Between an air cylinder and the two side plates of a clamp, a retainer must keep the rod's guide in the cylinder and give the plates a square footing. About the rod's axis, the cylinder block reaches 38.1 mm on the port side and 31.75 mm on the other three; four 5/16 inch bolts pass on a 47.6 mm square with some 5.7 kN each, and the guide has a 28.5 mm body, flush within 0.1 mm of the block's face, and a 25.35 mm nose standing 13.5 mm out. The guide pushes forward with 356 N at 8 bar, its nose must still enter the plates by 4 mm, and the yearly need is 2,000.

The job is to clamp flat between two faces, so a plate with five holes does it: S235, laser-cut, then drilled and bored. Both faces are ground because any wedge in it would tilt the side plates relative to the rod. It is blackened against rust.

Thickness is 9.2 mm. With the nose standing 13.5 mm out, that leaves 4.3 mm to centre the plates.

The centre hole is 25.4 mm, so the nose passes with 0.05 mm of play and the wider body is caught. After the 0.4 mm chamfer, a ring about 1.2 mm wide remains in contact, some 100 mm². The guide's 356 N puts only 3.6 MPa on it.

The outline follows the block, 69.85 × 63.5 mm, with corners of 4 mm radius. The bolt holes are 8.4 mm, which leaves 3.75 mm of edge on the three near sides.

The model, in build123d:

```python
"""Flange. It holds the rod cartridge in and carries the feet of the side plates."""

from build123d import *

LEAD_IN = 0.4  # chamfer on bores and shaft ends
BOLT_HOLE = 8.4
TIE = 23.8  # half the square of the tie bolts
HALF = 31.75  # from the axis to the top, the bottom and the far face
PORT_FACE = 38.1  # from the axis to the face with the working port
NOSE_D = 25.4
FLANGE_T, FLANGE_R = 9.2, 4
TIES = [(a * TIE, b * TIE) for a in (-1, 1) for b in (-1, 1)]


def rims(part, d):
    """The circular edges of that diameter."""
    return part.edges().filter_by(GeomType.CIRCLE).filter_by(lambda e: abs(e.radius - d / 2) < 1e-4)


with BuildPart() as flange:
    with BuildSketch():
        with Locations(((HALF - PORT_FACE) / 2, 0)):
            RectangleRounded(HALF + PORT_FACE, 2 * HALF, FLANGE_R)
    extrude(amount=FLANGE_T)
    Hole(NOSE_D / 2)
    with Locations(*TIES):
        Hole(BOLT_HOLE / 2)
    chamfer(rims(flange, NOSE_D) + rims(flange, BOLT_HOLE), LEAD_IN)

result = flange.part
```
